Body of a hand-cranked drill; 400 a year. Datum: the point where the spindle axis (x, rearward) crosses the wheel axis (z, up).

- **Spindle:** 9.96 mm journal, with a 19 mm thrust collar bearing rearward at x = −67. Its 7.96 mm tail ends at x = −11. It slides in from the front.
- **Pinion on it:** x = −51.8 to −32.3, 29.1 mm across at x = −39.8. It goes in from above, before the spindle. Its 17.5 mm hub needs a stop at x = −52 for the pull back.
- **Wheel stud:** 8.05 mm shank, 14 mm long, pressed in from above; its 16 mm collar seats at z = 7.5.
- **Wheel:** tooth tips sweep to radius 40.7 at z = 11.7.
- **Wooden handle:** starts at x = 47, with an 11.9 mm bore 58 mm deep. It mustn't turn, but must knock off. A ferrule of 20.5 mm bore on its front end mustn't creep forward.
- **Loads:** 200 N push along x; 100 N on a crank of 85 mm radius.
- Bearings are oiled from a can.

The push has to get round a pinion that drops in from above, so the frame is a closed loop, 33.5 mm wide inside, which leaves about 2 mm beside the teeth. Two legs share the load and keep both spindle bores in line.

I cast it in ductile iron, in sand, parted in the plane of the loop with 2° of draft in the window. Ductile iron also stands being dropped. Nose faces, window ends, boss and bolster carry 1.5 mm of stock and are machined.

The nose gives a 15 mm bearing. The rear bore is blind, with 3 mm of wall above and below in the 14 mm stem. The bolster is 21.5 mm across, so it stops the ferrule, and its grooved collar stays more than 1 mm clear of the wheel's teeth.

The tang is 12 mm and 55 mm long, knurled straight against turning. With 100 N on the far side of the crank's circle it sees 100 × 132 / 170 = 78 MPa. Oil holes of 2.5 mm open downward, away from the wheel.

CAD program (FreeCAD, mm):

```python
"""Frame."""

import math

import FreeCAD as App
import Part
from FreeCAD import Vector

NOSE_FRONT = -67
NOSE_BACK = -52
LOOP_CENTRE = -37
SHOULDER = 47
REAR_FACE, REAR_FLOOR = -24, -9  # rear bearing
BOSS_TOP = 7.5
EDGE = 0.5  # chamfer of the bores that meet a shoulder
LOOP_OUTSIDE, LOOP_INSIDE, LOOP_THICK, DRAFT, BLEND = 51, 33.5, 9, 2, 2
NOSE_FRONT_D, NOSE_BACK_D, BOLSTER_D = 20, 22.5, 21.5
STEM_D, BOSS_D = 14, 20
TANG_D, TANG_LENGTH, TANG_LEAD = 12, 55, 2  # straight-knurled, so that it can't turn in the wood
STOCK, SEAT_WIDTH, SEAT_CORNER = 1.5, 24, 3.5  # machining stock, and the flats at both ends of the window
OIL_D, OIL_HOLES = 2.5, ((NOSE_FRONT + NOSE_BACK) / 2, (REAR_FACE + REAR_FLOOR) / 2)  # under each of the spindle's bearings
BOLSTER = [(SHOULDER - 10, STEM_D / 2, 4), (SHOULDER - 5.5, BOLSTER_D / 2, 1), (SHOULDER - 3.5, BOLSTER_D / 2 - 0.8, 1), (SHOULDER - 2, BOLSTER_D / 2, 1)]
JOURNAL_D, TAIL_D = 10, 8
STUD_SHANK_D = 8

X, Y, Z = Vector(1, 0, 0), Vector(0, 1, 0), Vector(0, 0, 1)


def outline(corners, across=X, origin=Vector(0, 0, 0)):
    """A closed outline through corners (u, v) or (u, v, rounding)."""
    points = [origin + across * corner[0] + Z * corner[1] for corner in corners]
    edges = []
    last = points[0]
    for before, corner, point, after in zip(points, corners[1:], points[1:], points[2:] + points[:1]):
        if len(corner) == 2:
            edges.append(Part.makeLine(last, point))
            last = point
            continue
        radius = corner[2]
        back = (before - point).normalize()
        ahead = (after - point).normalize()
        half = back.getAngle(ahead) / 2
        start = point + back * (radius / math.tan(half))
        end = point + ahead * (radius / math.tan(half))
        middle = point + (back + ahead).normalize() * (radius / math.sin(half) - radius)
        edges.append(Part.makeLine(last, start))
        edges.append(Part.Arc(start, middle, end).toShape())
        last = end
    edges.append(Part.makeLine(last, points[0]))
    return Part.Face(Part.Wire(edges))


def window(z):
    """Section of the window at height z, widened by the draft."""
    grow = abs(z) * math.tan(math.radians(DRAFT))
    radius, corner = LOOP_INSIDE / 2 + grow, 2 * BLEND + grow

    # centres of the rounded corners, and their directions from the loop's centre
    front, rear = NOSE_BACK + STOCK + 2 * BLEND, REAR_FACE - STOCK - 2 * BLEND
    reach = LOOP_INSIDE / 2 - 2 * BLEND
    front_angle = math.acos((front - LOOP_CENTRE) / reach)
    rear_angle = math.acos((rear - LOOP_CENTRE) / reach)
    front_y, rear_y = reach * math.sin(front_angle), reach * math.sin(rear_angle)
    a, b = math.degrees(rear_angle), math.degrees(front_angle)

    return Part.Wire([
        Part.makeCircle(corner, Vector(rear, rear_y, z), Z, 0, a),
        Part.makeCircle(radius, Vector(LOOP_CENTRE, 0, z), Z, a, b),
        Part.makeCircle(corner, Vector(front, front_y, z), Z, b, 180),
        Part.makeLine(Vector(front - corner, front_y, z), Vector(front - corner, -front_y, z)),
        Part.makeCircle(corner, Vector(front, -front_y, z), Z, 180, 360 - b),
        Part.makeCircle(radius, Vector(LOOP_CENTRE, 0, z), Z, 360 - b, 360 - a),
        Part.makeCircle(corner, Vector(rear, -rear_y, z), Z, 360 - a, 360),
        Part.makeLine(Vector(rear + corner, -rear_y, z), Vector(rear + corner, rear_y, z)),
    ])


def frame_casting():
    """Loop, nose, stem, stud boss and bolster, with stock on the faces that are machined."""
    outer, half, stem, boss = LOOP_OUTSIDE / 2, LOOP_THICK / 2, STEM_D / 2, BOSS_D / 2
    front, back, end, top = NOSE_FRONT - STOCK, NOSE_BACK + STOCK, SHOULDER + STOCK, BOSS_TOP + STOCK
    loop = outline(
        [(0, half), (outer - 1.6, half, 1), (outer + 0.3, 0, 6), (outer - 1.6, -half, 1), (0, -half)],
        origin=Vector(LOOP_CENTRE, 0, 0),
    ).revolve(Vector(LOOP_CENTRE, 0, 0), Z, 360)
    spine = outline(
        [(front, 0), (front, NOSE_FRONT_D / 2), (back + 4, NOSE_BACK_D / 2, 10), (REAR_FACE - 4, stem, 10), *BOLSTER,
         (end, BOLSTER_D / 2), (end, 0)]
    ).revolve(Vector(0, 0, 0), X, 360)
    stud_boss = outline(
        [(0, -top), (boss - 0.5, -top, 1.5), (boss + 0.1, 0, 20), (boss - 0.5, top), (0, top)], across=Y
    ).revolve(Vector(0, 0, 0), Z, 360)

    # blend the loop into the nose and stem, then the boss into the stem
    casting = loop.fuse(spine)
    casting = casting.makeFillet(
        BLEND,
        [e for e in casting.Edges if abs(e.CenterOfMass.y) > 1 and not isinstance(e.Curve, Part.Circle)],
    )
    casting = casting.fuse(stud_boss)
    casting = casting.makeFillet(
        BLEND,
        [e for e in casting.Edges
         if abs(e.CenterOfMass.x) < boss and not isinstance(e.Curve, (Part.Line, Part.Circle))],
    )

    height = NOSE_BACK_D / 2 + 1
    opening = Part.makeLoft([window(-height), window(0), window(height)], True, True)
    return casting.cut(opening)


# machined ends, boss top and window seats
ends = Part.makeBox(
    SHOULDER - NOSE_FRONT, 2 * LOOP_OUTSIDE, 2 * LOOP_OUTSIDE, Vector(NOSE_FRONT, -LOOP_OUTSIDE, -LOOP_OUTSIDE)
)
boss_face = Part.makeCylinder(BOSS_D / 2 + BLEND, 2 * STOCK, Vector(0, 0, BOSS_TOP))
seats = Part.makeBox(
    REAR_FACE - NOSE_BACK, SEAT_WIDTH, 2 * NOSE_BACK_D, Vector(NOSE_BACK, -SEAT_WIDTH / 2, -NOSE_BACK_D)
)
upright = [e for e in seats.Edges if abs(e.CenterOfMass.z) < 1]
seats = seats.makeFillet(SEAT_CORNER, upright)
tang = outline(
    [
        (0, 0),
        (0, TANG_D / 2),
        (TANG_LENGTH - TANG_LEAD, TANG_D / 2),
        (TANG_LENGTH, TANG_D / 2 - TANG_LEAD / 2),
        (TANG_LENGTH, 0),
    ],
    origin=Vector(SHOULDER, 0, 0),
).revolve(Vector(SHOULDER, 0, 0), X, 360)
frame = frame_casting().common(ends).cut(boss_face).cut(seats).fuse(tang)

# spindle bearings, stud hole and oil holes
nose = Vector(NOSE_FRONT, 0, 0)
stud = Vector(0, 0, BOSS_TOP)
journal_edge, stud_edge = JOURNAL_D / 2 + EDGE, STUD_SHANK_D / 2 + EDGE
holes = [
    Part.makeCylinder(JOURNAL_D / 2, LOOP_CENTRE - NOSE_FRONT, nose, X),
    Part.makeCone(journal_edge, 0, journal_edge, nose, X),
    Part.makeCylinder(TAIL_D / 2, REAR_FLOOR - NOSE_FRONT, nose, X),
    Part.makeCylinder(STUD_SHANK_D / 2, 2 * BOSS_D, stud, -Z),
    Part.makeCone(stud_edge, 0, stud_edge, stud, -Z),
]
holes += [Part.makeCylinder(OIL_D / 2, NOSE_BACK_D, Vector(x, 0, 0), -Z) for x in OIL_HOLES]
for hole in holes:
    frame = frame.cut(hole)

result = frame
Part.show(result)
```
